Both check valves of a hand-worked oil pump close with a 6 mm steel ball, and each needs a hard seat for it in the aluminium pump block. The seat's place is a 10 mm reamed bore, measured from its mouth: full size to 7.5 mm, 9.8 mm across from there to a flat floor at 8 mm, and a 4 mm oilway on through the floor; the closed ball's centre must lie 1.26 mm inside the mouth, because a fixed peg beyond then limits its lift to 1.5 mm. Oil comes through the oilway at 0.8 mL a stroke, about one stroke a second, and pushes back from the mouth's side with up to 28 MPa when the ball is shut, with only a 0.12 N spring to help the ball home; two seats go into each press, 600 a year.

The closed ball presses on a narrow edge with 28 MPa x 12.6 mm² = 350 N, which would dent aluminium. I turn the seat from 42CrMo4 and grind its outside. The ball closes on the edge of a 4 mm bore and is pressed into it once after fitting, so that the two match.

The outside is 10.05 mm, a press fit in the 10 mm bore. The pressure also drives the seat onto its floor: 2.2 kN on 57 mm² is 39 MPa, which the aluminium carries. The inner end tapers to 9.4 mm over 1.2 mm. It starts the seat straight and clears the last 0.5 mm of the hole, which is only 9.8 mm wide.

The sealing edge lies 3.5 mm below the mouth, which puts the ball's centre where the peg needs it. The recess above the edge is 7.2 mm across. It keeps the ball over its seat, and the gap round the ball, 12.4 mm², passes about as much oil as the 4 mm bore.

The model, in FreeCAD:

```python
"""Valve seat. The ball closes on the edge of the bore, and the pressure drives the seat onto its floor; z = 0 is the mouth."""

import FreeCAD as App
import Part
from FreeCAD import Vector

PRESS = 0.05  # steel seats in the aluminium block
OILWAY_D = 4
SEAT_D = 10
SEAT_L = 8
SEAT_LEAD_D = 9.4
SEAT_LEAD = 1.2
SEAT_RECESS_D = 7.2
SEAT_RECESS = 3.5

seat_r = (SEAT_D + PRESS) / 2
lead = Part.makeCone(SEAT_LEAD_D / 2, seat_r, SEAT_LEAD, Vector(0, 0, -SEAT_L))
body = Part.makeCylinder(seat_r, SEAT_L - SEAT_LEAD, Vector(0, 0, SEAT_LEAD - SEAT_L))
bore = Part.makeCylinder(OILWAY_D / 2, SEAT_L, Vector(0, 0, -SEAT_L))
recess = Part.makeCylinder(SEAT_RECESS_D / 2, SEAT_RECESS, Vector(0, 0, -SEAT_RECESS))

seat = lead.fuse(body).cut(bore).cut(recess).removeSplitter()

result = seat
Part.show(result)
```
